Water leaves the pan of a laboratory bath through this fitting, both to the drain and to a circulation pump. All heights are from the floor of a small sump in the pan.

- The sump's floor is 0.8 mm stainless sheet, flat for 27.9 mm across, with a 14.3 mm hole in the middle.
- The pan's own floor is 4 mm higher. The fitting's mouth must lie below it, so that the pan empties.
- A gasket, 23 x 14 mm and 2 mm thick, is squeezed to 1.6 mm on the sump's floor.
- Below, a hose of 8 mm bore is clamped on. It turns level 50 mm down with a 24 mm bend radius, so the fitting may reach 26 mm down at most.
- The pump draws up to 4 L/min.
- It is fitted with one hand in the pan and one below.
- Water up to 100 °C; 70% ethanol.
- Yearly need: 3,000.

The height of the mouth rules the top of this part. The gasket takes 1.6 mm of the sump's 4 mm, so a 2 mm flange ends 0.4 mm below the pan's floor. A 2.5 mm flange would stand above it and hold water back.

It is turned from stainless steel 304 bar, which suits hot water and ethanol. The 22 mm flange presses on a gasket ring 4 mm wide. Under it an M14 x 1.5 thread runs through the hole. Its 11 mm cover the gasket, the sheet, a 7 mm nut and 1.6 mm to spare.

A thin round flange gives a spanner no grip, so the mouth has a socket for an 8 mm hexagon key, 6 mm deep. The 8.2 mm pilot bore goes 2 mm deeper to take the broach's chips.

The 15 mm hose end is 8 mm thick with a 9 mm barb and ends 24.4 mm below the sump's floor, before the hose bends. Its 6 mm bore leaves a 1 mm wall. At 4 L/min water runs at 66,700 / 28.3 = 2,400 mm/s.

CAD program (build123d, mm):

```python
"""Spigot. z = 0 is the flange's underside, 1.6 mm above the sump's floor."""

from build123d import *

PORT_D = 14
FLANGE_D = 22
FLANGE_T = 2
KEY_AF, KEY_PILOT, KEY_DEPTH = 8, 8.2, 6  # socket for an 8 mm hexagon key
SPIGOT_L = 11
HOSE_ID = 8
BARB_L = 15
BARB_D = 9
BORE = 6


def turned(*points):
    """A round body about z from its half section (radius, z)."""
    with BuildPart() as body:
        with BuildSketch(Plane.XZ):
            with BuildLine():
                Polyline(*points, close=True)
            make_face()
        revolve(axis=Axis.Z)
    return body.part


def barb_line(z):
    """Half section of a barb for 8 mm hose, from its root at z downward."""
    return [(HOSE_ID / 2, z), (HOSE_ID / 2, z - BARB_L + 6), (BARB_D / 2, z - BARB_L + 5), (BARB_D / 2, z - BARB_L + 4.5), (HOSE_ID / 2 - 0.1, z - BARB_L)]


SPIGOT = [(FLANGE_D / 2 - 1, FLANGE_T), (FLANGE_D / 2, FLANGE_T - 1), (FLANGE_D / 2, 0), (PORT_D / 2, 0), (PORT_D / 2, 1 - SPIGOT_L), (PORT_D / 2 - 1, -SPIGOT_L), *barb_line(-SPIGOT_L)]

chips = FLANGE_T - KEY_DEPTH - 2
with BuildPart() as spigot:
    add(turned((KEY_PILOT / 2, FLANGE_T), *SPIGOT, (BORE / 2, -SPIGOT_L - BARB_L), (BORE / 2, chips - 0.4), (KEY_PILOT / 2, chips)))
    with BuildSketch(Plane.XY.offset(FLANGE_T)):
        RegularPolygon(KEY_AF / 2, 6, major_radius=False)
    extrude(amount=-KEY_DEPTH, mode=Mode.SUBTRACT)

result = spigot.part
```
